This cover closes the air side of a hand-operated vacuum valve and holds the nut that its stem turns in. It rests on a Ø62 plate, 5 mm thick, whose top face is zero; the plate has a centring recess of Ø45 × 2.4 mm. Four M4×16 cap screws on a Ø52.5 circle pass through cover and plate into a tapped flange 5 mm thick. The nut goes in from below: M20 × 1, ending at 10 mm, with a Ø23 collar that pushes up at 5 mm with as much as 3.1 kN. A bellows below must draw in and push out room air as it moves. A knob turns overhead and comes down to 18.8 mm. Bake-out reaches 150 °C, and 3,000 are built a year.

All the closing thrust passes from the nut's collar to four screws, so the cover is a stiff 304 disc, 10 mm thick. A hollow of Ø42.5 makes room for the collar and leaves a 5 mm roof, which is threaded M20 × 1 right through.

A register of Ø44.9 × 1.2 mm drops into the plate's recess. It and the thread are turned in one chucking, which puts the stem on the axis of the valve.

Counterbores of Ø7.5 × 4.2 mm sink the 4 mm screw heads. They leave 5.8 mm under each head; with 5 mm of plate, a 16 mm screw reaches 5.2 mm further and uses the full thickness of the flange.

A 4 mm hole, 16 mm from the axis, lets the bellows breathe. Its edge clears the nut's collar by 2.5 mm, so the collar cannot cover it.

The part in CadQuery (millimetres):

```python
"""Bonnet."""

import cadquery as cq

EDGE = 0.3
SLIP = 0.1  # play of the register in the plate's recess, on the diameter
STACK_D = 62
BONNET_T = 10
SCREWS, SCREW_CIRCLE = 4, 52.5
CLEAR_D, CBORE_D, CBORE = 4.5, 7.5, 4.2
VENT_D, VENT_R, VENT_ANGLE = 4, 16, 230
REGISTER_D = 45
REGISTER_L = 1.2
HOLLOW_D, HOLLOW = 42.5, 5
MOUNT_D = 20


def disc(d, z0, z1):
    """A cylinder on the axis, between two heights."""
    return cq.Workplane("XY", origin=(0, 0, z0)).circle(d / 2).extrude(z1 - z0)


register_d = REGISTER_D - SLIP
bonnet = (
    disc(STACK_D, 0, BONNET_T)
    .edges("%CIRCLE")
    .chamfer(EDGE)
    .union(disc(register_d, -REGISTER_L, 0).faces("<Z").edges().chamfer(EDGE))
    .cut(disc(HOLLOW_D, -REGISTER_L, HOLLOW))
)
result = (
    bonnet.faces(">Z")
    .workplane(origin=(0, 0, BONNET_T))
    .hole(MOUNT_D)  # M20 x 1
    .polarArray(SCREW_CIRCLE / 2, 0, 360, SCREWS)
    .cboreHole(CLEAR_D, CBORE_D, CBORE)
    .polarArray(VENT_R, VENT_ANGLE, 360, 1)
    .hole(VENT_D)  # the inside of the bellows breathes here
)
```
